Behind a latch's pan, a flat bolt slides up to block the handle's shaft. I need the piece that guides it and also stops the shaft's quarter turn. 12,000 a year.

Origin is the shaft's axis on the pan's back, y up, depth measured away from the pan. The bolt is 4 mm thick and lies 0.3 to 4.3 deep. Its crosshead, 28 wide and 6 long, moves from y -28 to -22 at its centre. It must slide freely and may rock slightly.

A cam on the shaft, 0.6 to 4.6 deep, has flat sides 18 mm from the axis. At each end of its turn a side must land on your part at y -18, about 16 mm off centre. A forced handle, 8 N m, gives 500 N there, or about 630 N sideways from the crosshead when locked. The pan has 4.2 mm holes at (±31, -37.5). Spray and salt may get in.

Guide and stop can be one hat section, since both sit just below the cam. It is 1.2 mm stainless 304, so its rubbed faces need no coating. A progressive die makes it, then it is tumbled and passivated.

Inside, the hat is 29 wide and 5 deep. That gives the crosshead 0.5 mm at each side and 0.7 behind, enough to slide and rock. It runs from y -18 to -44, so the crosshead, which needs -31 to -19, never leaves it.

The top edge at y -18 is the stop. The cam lands on the edges of the wall and its bend, so the force runs along the sheet and not across it.

The wings spread to 76 mm and take one rivet each in the pan's holes, with 4.4 mm of metal below them. Corners are rounded to 2 mm.

Forced turning is close to what the thin walls bear. I estimate first yield at about 9 N m, and it should be tested.

The model, in OpenSCAD:

```openscad
/*
Retainer. A hat section with its wings against z = 0, the pan's back, and its depth toward -z.

The origin is at its mid-height, 31 mm below the shaft's axis.
*/

$fn = 96;
eps = 0.01;

FLOOR_RIVETS = [for (x = [-31, 31]) [x, -37.5]];
RIVET_HOLE = 4.2;
CAM_R = 18;
CORNER_R = 2;
BAR_PLAY = 0.5;
BAR_HEAD_W = 28;
RETAINER_T = 1.2;
RETAINER_W = 76;
RETAINER_H = 26;
RETAINER_RISE = 5;
RETAINER_Y = -CAM_R - RETAINER_H / 2;
BRIDGE = BAR_HEAD_W + 2 * BAR_PLAY - 2 * RETAINER_T;

INNER_R = RETAINER_T;
OUTER_R = 2 * RETAINER_T;
WALL = RETAINER_RISE - 3 * RETAINER_T;

// Centres of the bends at the bridge and at the wing
BRIDGE_BEND = [BRIDGE / 2, -OUTER_R - WALL];
WING_BEND = [BRIDGE / 2 + INNER_R + OUTER_R, -OUTER_R];

// Points of a quarter circle about c, from angle a to angle b
function bend(c, r, a, b) =
    let (n = $fn / 4)
    [for (i = [0 : n]) let (t = a + (b - a) * i / n) c + r * [cos(t), sin(t)]];

// Half of the hat section, from the middle of the bridge out to the wing tip and back
module half() {
    polygon(concat(
        [[0, -RETAINER_RISE - RETAINER_T]],
        bend(BRIDGE_BEND, OUTER_R, -90, 0),
        bend(WING_BEND, INNER_R, 180, 90),
        [
            [RETAINER_W / 2 + eps, -RETAINER_T],
            [RETAINER_W / 2 + eps, 0]
        ],
        bend(WING_BEND, OUTER_R, 90, 180),
        bend(BRIDGE_BEND, INNER_R, 0, -90),
        [[0, -RETAINER_RISE]]
    ));
}

// Outline seen along z, with rounded corners and rivet holes
module outline() {
    difference() {
        offset(r = CORNER_R)
            offset(delta = -CORNER_R)
                square([RETAINER_W, RETAINER_H], center = true);
        for (p = FLOOR_RIVETS)
            translate([p.x, p.y - RETAINER_Y])
                circle(d = RIVET_HOLE);
    }
}

module retainer() {
    intersection() {
        rotate([90, 0, 0])
            linear_extrude(RETAINER_H + 2 * eps, center = true)
                union() {
                    half();
                    mirror([1, 0]) half();
                }
        translate([0, 0, -RETAINER_RISE - RETAINER_T - 1])
            linear_extrude(RETAINER_RISE + RETAINER_T + 2)
                outline();
    }
}

retainer();
```
